Design the rotor that presents a magnet to a robot's travel sensor, 20 a year. Positions run outward from the outer face of its bearing, along its axis.

- Driven by an 8-tooth brass pinion, module 0.5, 20°, shifted by 0.25 modules, 7.625 mm from the axis, with its teeth at 0.2 to 2.8 mm.
- Sits on a knurled steel shaft, 1.7 mm across, 1.9 mm at most over the crests, which reaches to 2.6 mm.
- Bears on the bearing's inner ring, 2.9 mm across. The outer ring begins at 4.1 mm and stands still.
- Carries a disc magnet, 6 × 2.5 mm, whose outer face must lie at 5.2 mm. The sensor's board is at 8.2 mm.
- The magnet must run true and never come loose.
- From 3.4 mm outward, a tyre passes 5.9 mm from the axis.
- Up to 5,700 rpm, dry; friction load only.

The centre distance fixes the teeth: 4 × (7.625 − 0.125) − 8 = 22. Acetal runs dry on the brass pinion and is ductile enough to be staked.

The toothed part is 2.5 mm wide and 12 mm over the tips, and ends 0.6 mm before the tyre. Beyond it only a cup of 8 mm continues, 1.9 mm clear of the tyre.

The magnet is pressed into a 5.95 mm pocket with a wall of 1.0 mm. The cup's rim is then staked over it as a lip 0.4 mm thick, closing to 5.4 mm, so the magnet is held even if the press relaxes. Cup, bore and the teeth's blank are turned in one chucking, which keeps the magnet true to the axis.

A hub 3.6 mm across and 0.3 mm high touches the inner ring and clears the outer one. The 1.65 mm bore lets the shaft's knurl bite.

The model, in CadQuery:

```python
"""Encoder gear. Gear with a cup for the magnet, over which its lip is staked; its hub bears on the bearing's inner ring.

z points outward from the inner face of the teeth, which lies 0.3 mm outward from the bearing's outer face.
GEAR_X, MOUNT_OUT (the bearing's outer face), CUP_X and MAGNET_X are counted from the robot's middle.
"""

import math
import cadquery as cq

LEAD_IN = 0.3
MODULE, PRESSURE_ANGLE, BACKLASH = 0.5, 20, 0.06
ENCODER_TEETH = 22
GEAR_X, GEAR_W = 22, 2.5
MOUNT_OUT = 21.7
MAGNET_D, MAGNET_H, MAGNET_GRIP = 6, 2.5, 0.05
CUP_D, CUP_X, CUP_LIP_D, CUP_LIP_H = 8, 27.3, 5.4, 0.4
MAGNET_X = CUP_X - CUP_LIP_H - MAGNET_H
ENCODER_HUB_D, ENCODER_BORE = 3.6, 1.65


def polar(radius, angle):
    return radius * math.cos(math.radians(angle)), radius * math.sin(math.radians(angle))


def tip_diameter(teeth, shift=0):
    return MODULE * (teeth + 2 + 2 * shift)


def gear_outline(teeth, shift=0):
    """Involute teeth, the first on +x."""
    alpha = math.radians(PRESSURE_ANGLE)
    pitch = MODULE * teeth / 2
    base, tip, root = pitch * math.cos(alpha), tip_diameter(teeth, shift) / 2, pitch - MODULE * (1.25 - shift)
    half = (MODULE * (math.pi / 2 + 2 * shift * math.tan(alpha)) - BACKLASH) / (2 * pitch) + math.tan(alpha) - alpha
    start = max(base, root)
    radii = [start + (tip - start) * k for k in (0, 0.15, 0.4, 0.7, 1)]
    flank = [(r, math.degrees(half - math.tan(math.acos(base / r)) + math.acos(base / r))) for r in radii]
    step, foot = 360 / teeth, flank[0][1]
    outline = cq.Workplane("XY").moveTo(*polar(min(root, start), -foot))
    for k in range(teeth):
        at = 360 * k / teeth
        if root < start:
            outline = outline.lineTo(*polar(start, at - foot))
        outline = (
            outline.spline([polar(r, at - a) for r, a in flank[1:]], includeCurrent=True)
            .threePointArc(polar(tip, at), polar(tip, at + flank[-1][1]))
            .spline([polar(r, at + a) for r, a in flank[-2::-1]], includeCurrent=True)
        )
        if root < start:
            outline = outline.lineTo(*polar(root, at + foot))
        outline = outline.threePointArc(polar(root, at + step / 2), polar(root, at + step - foot))
    return outline.close()


ENCODER_HUB_L, ENCODER_GEAR_L = GEAR_X - MOUNT_OUT, CUP_X - GEAR_X
ENCODER_BLANK_L = ENCODER_GEAR_L + 0.12  # with the stock for the lip
staked = True

pocket, floor = (MAGNET_D - MAGNET_GRIP) / 2, MAGNET_X - GEAR_X
length = ENCODER_GEAR_L if staked else ENCODER_BLANK_L
gear = (
    gear_outline(ENCODER_TEETH)
    .extrude(GEAR_W)
    .union(cq.Workplane("XY").circle(CUP_D / 2).extrude(length))
    .union(cq.Workplane("XY").circle(ENCODER_HUB_D / 2).extrude(-ENCODER_HUB_L))
    .faces(">Z").workplane(origin=(0, 0, length))
    .hole(ENCODER_BORE)
)
top = gear.faces(">Z").workplane(origin=(0, 0, length))
if staked:
    gear = top.hole(CUP_LIP_D, CUP_LIP_H)
else:
    gear = top.cskHole(2 * pocket, 2 * (pocket + LEAD_IN), 90, length - floor)
gear = gear.cut(cq.Workplane("XY", origin=(0, 0, floor)).circle(pocket).extrude(MAGNET_H))

result = gear
```
